- Job: grip a drone's rotor arm and hold two flat plates apart, one above the arm and one below.
- Arm: round aluminium tube, 16 mm outside, 1 mm wall. Its axis is the datum.
- Plates: their inner faces lie 10 mm above and 10 mm below the axis.
- Two M3 bolts cross both plates at right angles to them, 11.5 mm each side of the axis.
- The narrowest plate is 33 mm wide across the arm; stay within it.
- Worst load: 310 N up or down between tube and plates, at the arm's root.
- The tube must slide in from one end, and come out again for repair.
- Dry, indoors, with motor vibration.
- 48 a year; a third of them carry only the upper plate, and there the nuts bear on the piece itself.

One piece has to grip the tube and set the plates' spacing, so I make it a block 30 wide, 20 high and 6 mm thick with a 16 mm bore. A 1 mm slit on one side lets one of the bolts that already cross the plates close the bore, so no extra screw is needed.

The 3.2 mm bolt holes leave 1.9 mm of metal both toward the bore and toward the outside. Above and below the bore 2 mm remains, backed by the plates; a third of the pieces have no plate below, but the 310 N falls at the arm's root, where there are both. At 310 N the bore sees 310 / (16 × 6) = 3.2 MPa.

Aluminium keeps the bolts tight where a plastic would creep. The block is sawn from flat bar, then bored, drilled and slit on the mill. A 0.4 mm lead-in at one end of the bore guides the tube.

CAD program (CadQuery, mm):

```python
"""Tube clamp. A slit collar that also spaces two plates. z is along the tube."""

import cadquery as cq

TUBE_D = 16
CLAMP_W, CLAMP_T, CLAMP_H, CLAMP_PITCH, CLAMP_HOLE, SLIT, LEAD_IN = 30, 6, 10, 23, 3.2, 1, 0.4

clamp = (
    cq.Workplane("XY")
    .box(CLAMP_W, 2 * CLAMP_H, CLAMP_T, centered=(True, True, False))
    .faces(">Z")
    .workplane()
    .hole(TUBE_D)
    .faces("<Z")
    .edges("%CIRCLE")
    .chamfer(LEAD_IN)
)

slit = cq.Workplane("XY").box(CLAMP_W, SLIT, CLAMP_T, centered=(False, True, False))

bores = (
    cq.Workplane("XZ", origin=(0, 0, CLAMP_T / 2))
    .pushPoints([(x * CLAMP_PITCH / 2, 0) for x in (-1, 1)])
    .circle(CLAMP_HOLE / 2)
    .extrude(CLAMP_H, both=True)
)

result = clamp.cut(slit).cut(bores)
```
